Close the free end of a roller brush's tube and give its axle screw something to hold.

Datum is the tube's end; outward is away from the brush.

- Tube: aluminium, 28 mm outside, 24 mm inside, with a 4 mm cross hole 35 mm in from its end.
- Bristle sleeve: plastic, bore 28.6 mm, slid over the tube from this end. It lengthens in the heat and must be free to move outward past the plug.
- Axle screw: a 12 mm shank, then M8. It comes through the bearing and clamps a 16 mm ring against the plug, 9 mm outside the tube's end. From that face the shank reaches 5 mm in, a relief behind it 8 mm, and the thread's tip 21 mm.
- Load: about 20 N radial at 336 rpm. The axle's tightening torque must not turn the plug.

Outdoors, wet. Quantity: 400 a year.

The sleeve's movement sets the head. It is 28 mm across, the same as the tube, so the sleeve slides on over it and can grow along it. It stands 9 mm out, to meet the clamped ring.

The body is 23.7 mm across and goes 45 mm into the 24 mm bore. The 0.15 mm left all round is for epoxy. A 4 mm cross hole, 35 mm in, lines up with the tube's, so that a pin backs up the glue when the axle is tightened.

At the face, a 12 mm bore 6 mm deep centres the axle's shank; the thread alone would not run true. Behind it comes M8 in a hole 28 mm deep from the face. The axle engages 13 mm of thread, 1.6 times its diameter, which suits aluminium, and the hole ends well short of the pin.

It is turned from both ends in 6061 bar and anodised.

The model, in CadQuery:

```python
"""Idle plug. Its head is as thick as the tube, so that the sleeve slides on over it and grows along it."""

import math
import cadquery as cq

BORE = 12
PIN_D = 4  # the hole for a spring pin, ISO 8752, which is sold 4.4 across and closes as it is driven in
IDLE_END = 515
BRUSH_L = 1000
TUBE_D = 28
BRUSH_Y = -8
BRUSH_PIN_Y = 465
BEARING_W = 8
SEAL_RING_L = 6
PLUG_D = 23.7
PLUG_L = 45
IDLE_NOSE = IDLE_END - BEARING_W - SEAL_RING_L - BRUSH_Y - BRUSH_L / 2
AXLE_PILOT = 5
AXLE_HOLE = 28


def turned(*profile):
    """A body of revolution about z through (radius, z)."""
    return cq.Workplane("XZ").polyline(profile).close().revolve(360, (0, 0, 0), (0, 1, 0))


def drilled(d, z, depth, core=None):
    """A blind hole that ends in the drill's point; core is the drill's size under a thread."""
    r = (core or d) / 2
    end = z + depth
    tip = end + r * math.tan(math.radians(31))
    return turned((0, z), (d / 2, z), (d / 2, end), (r, end), (0, tip))


def brush_plug(*end):
    """A plug goes into the tube along +z, as far as z = 0."""
    r = PLUG_D / 2
    body = turned(*end, (r, 0), (r, PLUG_L - 1), (r - 1, PLUG_L), (0, PLUG_L))
    pin = (
        cq.Workplane("YZ", origin=(0, 0, BRUSH_L / 2 - BRUSH_PIN_Y))
        .circle(PIN_D / 2)
        .extrude(r, both=True)
    )
    return body.cut(pin)


r, nose = TUBE_D / 2, -IDLE_NOSE
result = (
    brush_plug((0, nose), (r - 1, nose), (r, nose + 1), (r, 0))
    .faces("<Z")
    .workplane(origin=(0, 0, nose))
    .hole(BORE, AXLE_PILOT + 1)
    .cut(drilled(8, nose, AXLE_HOLE, core=6.8))
)
```
